Five joints of a robot hand turn on the same pin: four fingers and the thumb's swing. We need 5,000 a year.

Each joint has two bronze bushes, bored 3.00 mm as fitted, with their outer faces 15.1 mm apart. Between them sits a hub 10 mm wide, also bored 3 mm. The pin floats and may turn in both. It must come out again for service, and nothing may stick on the way in.

At the far end it is closed by a bought M2 × 4 screw with a flat head 6 mm across and 0.8 mm high. The joint wants about 0.1 mm of end play in all. The next finger's joint is close, so the pin's own head may stand out 1.2 mm at most and be 7 mm across at most.

The worst load is 420 N across the pin, shared by the two bushes. The hand is used indoors.

The pin is turned from cold-drawn 303 bar, which machines freely and does not rust. Its shank is 2.97 mm, so it slides and turns in the 3.00 mm bushes.

It is 15.2 mm long under the head, 0.1 mm more than the bushes measure across. The closing screw therefore tightens against the pin's end and not against the joint, and the play stays as made. The far end is tapped M2, 6 mm deep, for the 4 mm screw, and has a 0.15 mm chamfer to find the bores.

The head is 6 mm across and only 0.8 mm high, and domed. A broached socket takes a 1.5 mm key, because a floating pin would otherwise turn with its screw.

Each bush takes 210 N. At the tapped end the section is 3.8 mm², so the shear there is 55 MPa.

Bending asks more. Each bush bears 6.3 mm from the joint's middle, and the hub spreads the load over its 10 mm. Where the tapped hole ends, 1.6 mm from the middle, the moment is then 210 × 4.7 − 42 × 3.4² / 2 = 744 N mm. The section modulus there is 2.04 mm³, so the stress is about 365 MPa. Cold-drawn 303 yields at about 400 MPa: the pin holds, with only a tenth to spare.

The part in CadQuery (millimetres):

```python
"""Base pin. A headed pin for a joint 15.1 mm wide across its bushes, tapped M2 in its far end for the screw that closes it."""

import math

import cadquery as cq

BUSH_L = 2
BUSH_FLANGE = 0.5
END_PLAY = 0.05
PIN_D, PIN_HEAD_D, PIN_HEAD, PIN_TAP = 2.97, 6, 0.8, 6
PIN_KEY, PIN_PILOT, PIN_SOCKET = 1.53, 1.5, 1.4  # socket for a 1.5 key
HUB_W = 10
KNUCKLE_GAP = HUB_W + 2 * (BUSH_FLANGE + END_PLAY)
KNUCKLE_W = KNUCKLE_GAP + 2 * BUSH_L


def pin_head():
    return (
        cq.Workplane("XZ")
        .moveTo(1.5, PIN_HEAD)
        .lineTo(0, PIN_HEAD)
        .lineTo(0, 0)
        .lineTo(PIN_HEAD_D / 2, 0)
        .lineTo(PIN_HEAD_D / 2, 0.3)
        .radiusArc((1.5, PIN_HEAD), -2.5)
        .close()
        .revolve(360, (0, 0), (0, 1))
    )


width = KNUCKLE_W

length = width + 2 * END_PLAY
pin = (
    cq.Workplane("XY")
    .circle(PIN_D / 2)
    .extrude(-length)
    .faces("<Z")
    .chamfer(0.15)
    .union(pin_head())
)
pin = pin.faces("<Z").workplane().hole(2, PIN_TAP)

top = cq.Workplane("XY", origin=(0, 0, PIN_HEAD))
# a key holds the pin while its screw is turned
pin = pin.cut(top.polygon(6, PIN_KEY / math.cos(math.pi / 6)).extrude(-PIN_SOCKET))
pin = pin.cut(top.circle(PIN_PILOT / 2).extrude(-PIN_SOCKET - 0.4))

result = pin
```
